This part links a crank to a foot in a small walking toy and makes the foot step. The datum is the crankshaft's axis.

- An acetal crank pin, 2 mm thick, circles the axis at 1.5 mm radius.
- A fixed acetal pin, 2 mm thick, stands 16 mm above the axis and must keep the part upright as it moves.
- The foot's sole lies 13.6 mm below the crank pin. The foot is pushed on from below, without tools, and must stay on. It has a socket of 3.95 mm fore and aft by 1.55 mm across, from 8.4 to 11.6 mm below the crank pin, with free space under it down to the sole.
- The part passes through a floor slot 1.8 mm wide and 11.4 mm long.
- Load: 0.3 N, acting 9 mm to one side.
- It runs dry on its pins.
- 50,000 a year.

One flat nylon moulding does it all: PA6 runs dry on acetal pins and bends far enough to snap. It is 1.6 mm thick, which leaves 0.2 mm in the floor slot, and 5 mm wide.

The eye is 2.15 mm, for 0.15 mm of play. The distance to the upper pin changes by 1.5 mm each way, so the slot there allows 1.7 mm.

The side load bends the leg by 0.3 × 9 = 2.7 N mm. At the split tenon, 2.8 mm of net width gives 2.3 MPa.

The 4 mm tenon is a press fit in the socket, so the foot doesn't rock. Barbs of 0.4 mm catch under the socket. Each half must bend in by 0.43 mm, so the split runs 7.1 mm up from the catch: 1.5 × 1.9 × 0.43 / 7.1² = 2.4 % strain. A split that ended at the tenon's shoulder would mean about 8 %.

The part in FreeCAD (millimetres):

```python
"""Leg. An eye for the crank pin at the origin, a slot for the guide pin above it, a split tenon below whose barbs snap under the foot's socket."""

import math

import FreeCAD as App
import Part
from FreeCAD import Vector

PLAY, MOULDED_PLAY = 0.1, 0.15  # gap at the catch and, doubled, at each end of the slot; running clearance on the moulded pins, on the diameter
LEAD_IN = 0.3
CRANK_Z = 15.1
GUIDE_RISE = 16
GUIDE_D = 2.0
THROW = 1.5
CRANK_PIN_D = 2
LEG_T = 1.6
LEG_W = 5
TENON_W = 4
TENON_L = 3.2
BARB, BARB_L, BARB_SLOPE, SPLIT_W, SPLIT_L = 0.4, 1.4, 65, 1.2, 8.5
SHOE_H = 5.2
EYE_Z = CRANK_Z - THROW  # from the sole to the leg's eye


def slot(y, spacing, width):
    """A cutter for an upright slot centred at height y, its end arcs' centres spacing apart."""
    r, low, high, z = width / 2, y - spacing / 2, y + spacing / 2, -LEG_T
    edges = [
        Part.LineSegment(Vector(r, low, z), Vector(r, high, z)).toShape(),
        Part.Arc(Vector(r, high, z), Vector(0, high + r, z), Vector(-r, high, z)).toShape(),
        Part.LineSegment(Vector(-r, high, z), Vector(-r, low, z)).toShape(),
        Part.Arc(Vector(-r, low, z), Vector(0, low - r, z), Vector(r, low, z)).toShape(),
    ]
    return Part.Face(Part.Wire(edges)).extrude(Vector(0, 0, 2 * LEG_T))


top, shoulder = GUIDE_RISE + THROW + 2 * PLAY + LEG_W / 2, SHOE_H - EYE_Z
catch = shoulder - TENON_L - PLAY
barb_x = TENON_W / 2 + BARB
tip_x = barb_x - BARB_L / math.tan(math.radians(BARB_SLOPE))

right = [
    (tip_x, catch - BARB_L),
    (barb_x, catch),
    (TENON_W / 2, catch),
    (TENON_W / 2, shoulder),
    (LEG_W / 2, shoulder),
    (LEG_W / 2, top),
]
outline = right + [(-x, y) for x, y in reversed(right)]
points = [Vector(x, y, -LEG_T / 2) for x, y in outline]
leg = Part.Face(Part.makePolygon(points + points[:1])).extrude(Vector(0, 0, LEG_T))

corners = [e for e in leg.Edges if e.BoundBox.ZLength > LEG_T / 2 and e.CenterOfMass.y > top - 0.01]
leg = leg.makeFillet(LEG_W / 2 - PLAY, corners)

split = slot(catch - BARB_L, 2 * SPLIT_L - SPLIT_W, SPLIT_W)
eye = Part.makeCylinder((CRANK_PIN_D + MOULDED_PLAY) / 2, 2 * LEG_T, Vector(0, 0, -LEG_T))
guide = slot(GUIDE_RISE, 2 * THROW + 4 * PLAY, GUIDE_D + MOULDED_PLAY)
leg = leg.cut(split).cut(eye).cut(guide)

# lead-in round the eye and the guide slot, on the underside
underside = min(leg.Faces, key=lambda f: f.CenterOfMass.z)
rims = [e for w in underside.Wires if w.BoundBox.XLength < TENON_W for e in w.Edges]
leg = leg.makeChamfer(LEAD_IN, rims)

result = leg
Part.show(result)
```
